The ball screw of a tensile tester is driven by a toothed belt, four to one, from a motor pulley of 20 teeth. Design the large pulley.

The screw stands upright. Heights are measured down from its shoulder, where the diameter drops from 20 to 17 mm. The 17 mm seat is 35 mm long. It has a 5 x 5 x 25 mm key, centred at 20 mm and standing 2 mm proud. The belt is HTD 5M, 15 mm wide, and runs between 4 and 19 mm. A flat ring that keeps it from dropping off is screwed on from below: bore 98, outside 136, three M4 on a 110 mm circle, upper face at 20 mm.

Bearing-cap screw heads on a 66 mm circle end 2 mm above the shoulder. An encoder's hub begins at 38 mm.

The motor stalls at 2.2 N m; the screw turns at 100 rpm at most. The air carries lint. 200 pulleys a year.

Four to one from 20 teeth means 80 teeth, or 126.2 mm over the tips. The pulley is turned from aluminium 6061-T6, with rim and bore cut in one chucking so that they run true. The grooves are then milled from both faces.

At a stall, less 3% belt loss, it carries 2.2 x 4 x 0.97 = 8.5 N m. That is 8.5/0.0085 = 1,000 N on the key, whose straight 20 mm stands 2 mm proud: 1,000/(20 x 2) = 25 N/mm², which aluminium bears.

The 40 mm hub uses the whole 35 mm seat and rests against the shoulder. Its lower 15 mm leaves room for an M5 set screw on the key. The rim is 17 mm wide, 1 mm more than the belt on each side, and lies 3 mm below the shoulder, so it passes 5 mm under the screw heads.

Three M4 threads in the underside hold the belt ring. Six 22 mm holes take out about 105 g.

The model, in CadQuery:

```python
"""Screw pulley.

z = 0 is the hub's lower end, 35 mm below the shoulder that the hub rests against, and z points up.
Names ending in _Z are heights above the floor; SHOULDER_Z is another shoulder, 53 mm higher on the screw.
"""

import math
import cadquery as cq

PITCH = {3: 0.5, 4: 0.7, 5: 0.8, 6: 1, 8: 1.25, 10: 1.5, 12: 1.75}
EDGE = 0.5
DRILL_POINT = 140
KEY_W = 5
KEY_IN_HUB = 2.3
BASE_Z = 55
BASE_H = 210
DECK_T = 10
UNDER_DECK = BASE_Z + BASE_H
DECK_Z = UNDER_DECK + DECK_T
PULLEY_SEAT_D = 17
SHOULDER_Z = DECK_Z + 28
JOURNAL_L = 53
PULLEY_SEAT_L = 35
PULLEY_TOP = SHOULDER_Z - JOURNAL_L
PULLEY_Z = PULLEY_TOP - PULLEY_SEAT_L
BELT_PITCH = 5
BELT_W = 15
BELT_Z = 231
SCREW_TEETH, PITCH_LINE, GROOVE_DEPTH, GROOVE_W, TOOTH_TIP_R = 80, 0.57, 2.2, 3.2, 0.43
SCREW_PULLEY_R = SCREW_TEETH * BELT_PITCH / 2 / math.pi - PITCH_LINE
TEETH_Z, TEETH_W = BELT_Z - 1, BELT_W + 2
SCREW_HUB_D = 40
SCREW_HUB_L = TEETH_Z - PULLEY_Z
WEB_HOLE_D, WEB_CIRCLE, WEB_ANGLES = 22, 80, range(30, 360, 60)
BELT_RING_CIRCLE = 110
BELT_RING_ANGLES = range(60, 360, 120)
BELT_RING_THREAD = 10


def on_circle(d, angles, x=0, y=0):
    return [(x + d / 2 * math.cos(math.radians(a)), y + d / 2 * math.sin(math.radians(a))) for a in angles]


def tapped_hole(d, depth):
    """Blind thread; the core hole runs on three pitches and ends in the drill's point."""
    core, drilled = d - PITCH[d], depth + 3 * PITCH[d]
    point = core / 2 / math.tan(math.radians(DRILL_POINT / 2))
    return (
        cq.Workplane("XZ")
        .polyline([(0, 0), (d / 2, 0), (d / 2, depth), (core / 2, depth), (core / 2, drilled), (0, drilled + point)])
        .close()
        .revolve(360, (0, 0, 0), (0, 1, 0))
    )


def pulley_teeth(radius, teeth, z):
    """The section of an HTD 5M pulley."""
    half = GROOVE_W / 2
    floor = radius - GROOVE_DEPTH
    flank = floor + half  # where the round floor meets the straight flanks

    # centre of the tooth tip's rounding, and its ends on the flank and the rim
    tip_y = half + TOOTH_TIP_R
    tip_x = math.sqrt((radius - TOOTH_TIP_R) ** 2 - tip_y**2)
    tip_angle = math.atan2(tip_y, tip_x)
    rim_x, rim_y = radius * math.cos(tip_angle), radius * math.sin(tip_angle)
    middle = (tip_angle - math.pi / 2) / 2
    mid_x, mid_y = tip_x + TOOTH_TIP_R * math.cos(middle), tip_y + TOOTH_TIP_R * math.sin(middle)

    step = 2 * math.pi / teeth

    def at(x, y, angle):
        return (x * math.cos(angle) - y * math.sin(angle), x * math.sin(angle) + y * math.cos(angle))

    wheel = cq.Workplane("XY", origin=(0, 0, z)).moveTo(rim_x, -rim_y)
    for i in range(teeth):
        a = i * step
        wheel = (
            wheel.threePointArc(at(mid_x, -mid_y, a), at(tip_x, -half, a))
            .lineTo(*at(flank, -half, a))
            .threePointArc(at(floor, 0, a), at(flank, half, a))
            .lineTo(*at(tip_x, half, a))
            .threePointArc(at(mid_x, mid_y, a), at(rim_x, rim_y, a))
            .threePointArc(at(radius, 0, a + step / 2), at(rim_x, -rim_y, a + step))
        )
    return wheel.close()


def hub_bore(d, length):
    """The corners (radius, z) of a hub's bore with its lead-ins, from the top down."""
    return [(d / 2 + EDGE, length), (d / 2, length - EDGE), (d / 2, EDGE), (d / 2 + EDGE, 0)]


hub, length = SCREW_HUB_D / 2, PULLEY_SEAT_L

part = pulley_teeth(SCREW_PULLEY_R, SCREW_TEETH, SCREW_HUB_L).extrude(TEETH_W)
part = part.cut(cq.Workplane("XY").circle(PULLEY_SEAT_D / 2).extrude(length))  # H7
part = part.union(
    cq.Workplane("XZ")
    .polyline([(hub - EDGE, 0), (hub, EDGE), (hub, length), *hub_bore(PULLEY_SEAT_D, length)])
    .close()
    .revolve(360, (0, 0, 0), (0, 1, 0))
)

# DIN 6885 way in the hub for a key 5 x 5, toward +x
part = part.cut(
    cq.Workplane("XY").box(PULLEY_SEAT_D / 2 + KEY_IN_HUB, KEY_W, length, centered=(False, True, False))
)

part = part.cut(
    cq.Workplane("XY", origin=(0, 0, SCREW_HUB_L))
    .pushPoints(on_circle(WEB_CIRCLE, WEB_ANGLES))
    .circle(WEB_HOLE_D / 2)
    .extrude(TEETH_W)
)
part = part.cut(cq.Workplane("YZ", origin=(0, 0, SCREW_HUB_L / 2)).circle(5 / 2).extrude(hub))  # M5, on the key

thread = tapped_hole(4, BELT_RING_THREAD)
for x, y in on_circle(BELT_RING_CIRCLE, BELT_RING_ANGLES):
    part = part.cut(thread.translate((x, y, SCREW_HUB_L)))

result = part
```
